- Closes the opening where two leads leave a motor's steel tube, and guards their sheaths from its edges.
- Datum: motor axis, and the tube's end as z = 0.
- Opening: 18 mm wide, 11.5 deep, open at the tube's end, corners R3.5; the wall lies between radius 29.5 and 31.
- Leads: 6.5 mm at x 4, z −6.5; 5 mm at x −4.5, z −5.8. Both run straight outward.
- A flat metal cover comes down on z = 0 and can press on the part. Its ring reaches 4 mm into the tube, between radius 26.7 and 29.5, and leaves a gap 22.2 mm wide at the opening.
- A clamp bar inside reaches out to radius 26.5.
- Pull on the leads is taken elsewhere. The tube gets warm.
- 6,000 a year.

The part has to seal around two leads and three metal edges with ordinary tolerances, so it must be soft and slightly too big. EPDM stands the motor's warmth. A shut mould forms it, and a slide carries the two pins for the lead holes.

A groove takes the tube's 1.5 mm wall. Lips overlap the opening by 2 mm and run from radius 26.8 to 33, which keeps both sheaths off the cut steel and, until the cover squeezes the part, leaves 0.3 mm to the clamp bar.

The holes are moulded at the leads' own size, 6.5 and 5 mm, so the leads thread in easily. Grip comes later: a pad stands 1.3 mm above the tube's end, and the cover squeezes it flat, which closes the holes on the sheaths. The pad's sides slope, which leaves less rubber to move, about 79 mm³; it bulges out at the free faces inside and outside the tube, by under 0.2 mm on average. Near the pad it bulges more and may touch the clamp bar, which does no harm: the bar is steel and already fixed. About 2.8 mm of rubber stays between the holes.

The model, in CadQuery:

```python
"""Lead grommet. About the motor's axis; z = 0 is the tube's end, where the cover comes to lie. The pad stands above it until squeezed."""

import cadquery as cq

MOTOR_D = 62
MOTOR_L = 128
RIM_H = 4
TUBE_BORE = 59
NOTCH_W, NOTCH_H, NOTCH_R = 18, 11.5, 3.5  # the leads' notch in the tube
GROMMET_LIP, GROMMET_IN_R, GROMMET_OUT_R, GROMMET_SQUEEZE = 2, 26.8, 33, 1.3
POWER_D, SENSOR_D, POWER_X, SENSOR_X = 6.5, 5, 4, -4.5
LEADS = ((POWER_X, POWER_D), (SENSOR_X, SENSOR_D))
CLAMP_Z = 120.3
CLAMP_SQUEEZE = 0.15


def lead_z(size):
    """The height of a lead's middle as it lies squeezed under the clamp."""
    return CLAMP_Z - (1 - CLAMP_SQUEEZE) * size / 2


grommet = (
    cq.Workplane("XZ")
    .rect(NOTCH_W + 2 * GROMMET_LIP, 2 * (NOTCH_H + GROMMET_LIP))
    .extrude(-MOTOR_D)
    .edges("|Y")
    .fillet(NOTCH_R + GROMMET_LIP)
    .intersect(cq.Workplane("XY").circle(GROMMET_OUT_R).circle(GROMMET_IN_R).extrude(-2 * NOTCH_H))
)

# groove for the tube's wall
notch = cq.Workplane("XZ").rect(NOTCH_W, 2 * NOTCH_H).extrude(-MOTOR_D).edges("|Y").fillet(NOTCH_R)
groove = cq.Workplane("XY").circle(MOTOR_D / 2).circle(TUBE_BORE / 2).extrude(-2 * NOTCH_H).cut(notch)
grommet = grommet.cut(groove)

# the cover squeezes this pad, and the holes close on the leads
pad = (
    cq.Workplane("XZ")
    .polyline([
        (GROMMET_IN_R, 0),
        (MOTOR_D / 2 - 0.3, 0),
        (MOTOR_D / 2 - 0.7, GROMMET_SQUEEZE),
        (GROMMET_IN_R + 0.4, GROMMET_SQUEEZE),
    ])
    .close()
    .revolve(360, (0, 0, 0), (0, 1, 0))
    .intersect(cq.Workplane("XY").box(NOTCH_W - 1, MOTOR_D, GROMMET_SQUEEZE, centered=(True, False, False)))
)
grommet = grommet.union(pad)

for x, size in LEADS:
    lead = cq.Workplane("XZ").center(x, lead_z(size) - MOTOR_L + RIM_H).circle(size / 2).extrude(-MOTOR_D)
    grommet = grommet.cut(lead)

result = grommet
```
